Each toy hand has two of these finger segments, which join the palm to the finger's middle segment; that makes 200,000 a year. Datum: knuckle axis, Z along the straight finger, X toward the palm side; mm.

- Knuckle: runs on a 3.5 steel rod in a palm slot 9.9 wide, and bends 60°. The palm's top face lies at Z 4.4 and slopes down 8° to the back and 12° to the palm side. Beside the slot, hooks of radius 6 surround the rod.
- Next joint: at Z 33, a tongue 7.8 wide and of radius 4.1 turns 70° on a 3 mm steel pin, which this part must hold. The pin is 12.8 long under a head 4 across, and has a knurl 3.2 across just below the head. The joint's spring presses one leg on the inside of this part's back wall.
- Knuckle spring: coil 5 across and up to 2.8 long, on the rod; one leg presses on this part.
- Tendon: 0.8 thick, at X 2.5, up to 43 N.
- A knock on the straight finger loads the rod with 740 N and the pin with 465 N.
- Fingers stand at 15 pitch.
- Dark metallic look.

Knocks set the bearing lengths. The near tongue is 9.4 mm wide, and a 3 mm slot for spring and tendon parts it into two eyes. They bear 740/(3.5 × 6.2) = 34 MPa. The fork's cheeks hold the pin over 4.0 mm in all: 465/(3 × 4.0) = 39 MPa. ABS yields at 65 MPa in compression, so it serves, and it takes paint well.

The block is 13 mm wide, which leaves 2 mm between fingers. It is moulded along its length, so one core forms the bore and fork, and a slide forms both cross holes. The rod's hole is 3.7 mm to run freely; the pin's is 2.99 mm, and the pin's knurl, 3.2 mm across, bites into one cheek and gives the grip.

The back ends are the stops of a straight finger; the near one follows the palm's 8° slope, and the far one is square. The palm side is mitred to make room for the bend. A scoop of 6.25 mm radius clears the hooks, so that only the heel bears. Both ends of the front wall are rounded to R2.5 under the tendon, since a sharp edge would saw it.

The part in CadQuery (millimetres):

```python
"""Finger base medium."""

import math
import cadquery as cq

PLAY, SEAT = 0.25, 0.1  # between faces that slide, and faces that only locate
BACK, FRONT = -1, 1
LEAD_IN = 0.3
TOP_SLOPES = {BACK: 8, FRONT: 12}
FINGER_W = 13
FINGER_BACK = 7
FINGER_FRONT = 5
FINGER_EDGE_R = 1.2
BASES = {"short": 28.5, "medium": 33, "long": 36}
FULL_BEND = (60, 70, 70)
BORE_BACK, BORE_FRONT, BORE_R, FORK_W, SEGMENT_DRAFT = 5.3, 3.2, 0.8, 8.2, 0.6
EAR_R = 4  # a fork's cheeks
ROOT_W, ROOT_R = 9.4, 4.3  # the tongue of a knuckle
TONGUE_SLOT_W = 3  # parts a tongue into two eyes, for the joint's spring and the tendon
GUIDE_R, GUIDE_TURN = 2.5, 40  # both ends of a segment's front wall are rounded under the tendon
BASE_BRIDGE = 12.5  # where a tongue ends in its segment
PIN_HEAD_D = 4
PIN_PRESS_D = 2.99
PIN_SEAT = FINGER_W / 2 - SEAT  # the head stands on a spot face, so that the whole cheek bears
KNUCKLE_DROP = 4.4
KNUCKLE_MITRE = 10.6
KNUCKLE_RUN_D = 3.7
HOOK_R = 6
CORD_WAY_W = 2.4


def tan(degrees):
    return math.tan(math.radians(degrees))


def polar(radius, degrees):
    return radius * math.cos(math.radians(degrees)), radius * math.sin(math.radians(degrees))


MITRE = FINGER_FRONT * tan(FULL_BEND[1] / 2)  # a segment's front wall ends so far from the pin
GUIDE_L = polar(GUIDE_R, GUIDE_TURN)[1]


def oblong(x0, x1, y0, y1, z=0.0, radius=0.0):
    sketch = cq.Sketch().rect(abs(x1 - x0), abs(y1 - y0))
    if radius:
        sketch = sketch.vertices().fillet(radius)
    return cq.Workplane("XY", origin=((x0 + x1) / 2, (y0 + y1) / 2, z)).placeSketch(sketch)


def finger_section(z):
    return oblong(-FINGER_BACK, FINGER_FRONT, -FINGER_W / 2, FINGER_W / 2, z, FINGER_EDGE_R)


def beyond_fork(length, far=2 * FINGER_W):
    """All that lies past a segment's far end: the open stop, the ear, and a mitre for the bend."""
    out = FINGER_FRONT + 1
    corner = cq.Vector(FINGER_FRONT, -MITRE)
    touch = math.degrees(math.acos(EAR_R / corner.Length)) - FULL_BEND[1] / 2
    ear = cq.Vector(*polar(EAR_R, touch))
    end = ear + (corner - ear) * ((out - ear.x) / (corner.x - ear.x))
    return (
        cq.Workplane("XZ", origin=(0, 0, length))
        .moveTo(-EAR_R, 0)
        .threePointArc((0, EAR_R), (ear.x, ear.y))
        .lineTo(end.x, end.y)
        .lineTo(far, end.y)
        .lineTo(far, far)
        .lineTo(-far, far)
        .lineTo(-far, 0)
        .close()
        .extrude(FINGER_W, both=True)
    )


def before_root(far=2 * FINGER_W):
    """All that lies before a segment's near end, where only its tongue reaches."""
    lean = FULL_BEND[0] - TOP_SLOPES[FRONT]
    back_drop, front_drop = (KNUCKLE_DROP * math.cos(math.radians(TOP_SLOPES[side])) for side in (BACK, FRONT))
    mitre = front_drop / math.cos(math.radians(lean))
    room = HOOK_R + PLAY  # clears the hooks, so that only the heel behind them bears
    stop = 90 + TOP_SLOPES[BACK] + math.degrees(math.acos(back_drop / room))
    flank = 90 + lean - math.degrees(math.acos(front_drop / room))
    return (
        cq.Workplane("XZ")
        .moveTo(-far, KNUCKLE_DROP - far * tan(TOP_SLOPES[BACK]))
        .lineTo(*polar(room, stop))
        .threePointArc(polar(room, (stop + flank) / 2), polar(room, flank))
        .lineTo((KNUCKLE_MITRE - mitre) / tan(lean), KNUCKLE_MITRE)
        .lineTo(far, KNUCKLE_MITRE)
        .lineTo(far, -far)
        .lineTo(-far, -far)
        .close()
        .extrude(FINGER_W, both=True)
    )


def tongue(top):
    neck, half = ROOT_R + top * tan(SEGMENT_DRAFT), ROOT_W / 2 + top * tan(SEGMENT_DRAFT)
    side = (
        cq.Workplane("XZ")
        .moveTo(-ROOT_R, 0)
        .threePointArc((0, -ROOT_R), (ROOT_R, 0))
        .lineTo(neck, top)
        .lineTo(-neck, top)
        .close()
        .extrude(ROOT_W, both=True)
    )
    foot = ROOT_W / 2 - (ROOT_R - 1) * tan(SEGMENT_DRAFT)
    flank = [(foot - 1.5 * LEAD_IN, -ROOT_R - SEAT), (foot, 1 - ROOT_R), (half, top)]  # the nose leads it into the fork
    front = (
        cq.Workplane("YZ")
        .polyline(flank + [(-y, z) for y, z in reversed(flank)])
        .close()
        .extrude(2 * ROOT_W, both=True)
    )
    return side.intersect(front)


def guide_arc(face, crown, way):
    """Three points of the round that leaves the front wall's inner face at z = crown, and flares up (1) or down (-1)."""
    turns = [polar(GUIDE_R, 180 - way * turn) for turn in (0, GUIDE_TURN / 2, GUIDE_TURN + 2)]
    return [(face + GUIDE_R + x, crown + z) for x, z in turns]


def tongue_slot(face, wall_end, top):
    """The slot between a tongue's eyes. The spring's leg presses on its back, and the tendon enters over the round at its front."""
    crown, middle, end = guide_arc(face, wall_end + GUIDE_L, -1)
    low, half = -ROOT_R - 1, TONGUE_SLOT_W / 2 + ROOT_R * tan(SEGMENT_DRAFT)
    side = (
        cq.Workplane("XZ")
        .moveTo(*crown)
        .threePointArc(middle, end)
        .lineTo(ROOT_R + PLAY, end[1] - SEAT)
        .lineTo(ROOT_R + PLAY + SEAT, low)
        .lineTo(-FINGER_W, low)
        .lineTo(-FINGER_W, top)
        .lineTo(face, top)
        .close()
        .extrude(FINGER_W, both=True)
    )
    return oblong(-BORE_BACK, FINGER_W, -half, half, low).extrude(top - low, taper=SEGMENT_DRAFT).intersect(side)


def pin_hole(diameter, z, mouth, outer):
    """A cross hole with a lead-in at y = mouth, beyond which it widens to the outer diameter."""
    radius, step = diameter / 2, [(outer / 2, mouth), (outer / 2, mouth + 1), (0, mouth + 1)]
    return (
        cq.Workplane("XY", origin=(0, 0, z))
        .polyline([(0, -FINGER_W), (radius, -FINGER_W), (radius, mouth - LEAD_IN), (radius + LEAD_IN, mouth), *step])
        .close()
        .revolve(360, (0, 0, 0), (0, 1, 0))
    )


def segment_room(length, bridge):
    """The bore, open on the palm side between the cheeks of the fork, where the tendon leaves it over a round."""
    top, lip = length + EAR_R + 1, length - MITRE
    half = FORK_W / 2 + (top - length) * tan(SEGMENT_DRAFT)
    crown, middle, end = guide_arc(BORE_FRONT, lip - GUIDE_L, 1)
    bore_front = BORE_FRONT + (top - crown[1]) * tan(SEGMENT_DRAFT)
    bore = oblong(-BORE_BACK, bore_front, -half, half, top, BORE_R).extrude(bridge - top, taper=SEGMENT_DRAFT)
    opening = oblong(0, FINGER_FRONT + 1, -half, half, top).extrude(lip - top, taper=SEGMENT_DRAFT)
    cord_way = (
        cq.Workplane("XZ")
        .moveTo(*crown)
        .threePointArc(middle, end)
        .lineTo(0, end[1])
        .lineTo(0, crown[1])
        .close()
        .extrude(CORD_WAY_W / 2, both=True)
    )
    return bore.union(opening).union(cord_way)


length = BASES["medium"]

wall_end, bridge = KNUCKLE_MITRE, BASE_BRIDGE
top, face = length + EAR_R + 1, BORE_FRONT - (length - MITRE - GUIDE_L - bridge) * tan(SEGMENT_DRAFT)

# The running hole in the tongue, and the tight one through the fork, spot-faced for the pin's head.
running_hole = pin_hole(KNUCKLE_RUN_D, 0, ROOT_W / 2 + SEAT / 2, KNUCKLE_RUN_D + 2 * LEAD_IN + SEAT)
tight_hole = pin_hole(PIN_PRESS_D, length, PIN_SEAT, PIN_HEAD_D + 2 * SEAT)

result = (
    finger_section(top)
    .extrude(-top - 1, taper=SEGMENT_DRAFT)
    .cut(beyond_fork(length))
    .cut(before_root())
    .union(tongue(bridge))
    .cut(tongue_slot(face, wall_end, bridge))
    .cut(segment_room(length, bridge))
    .cut(running_hole)
    .cut(tight_hole)
)
```
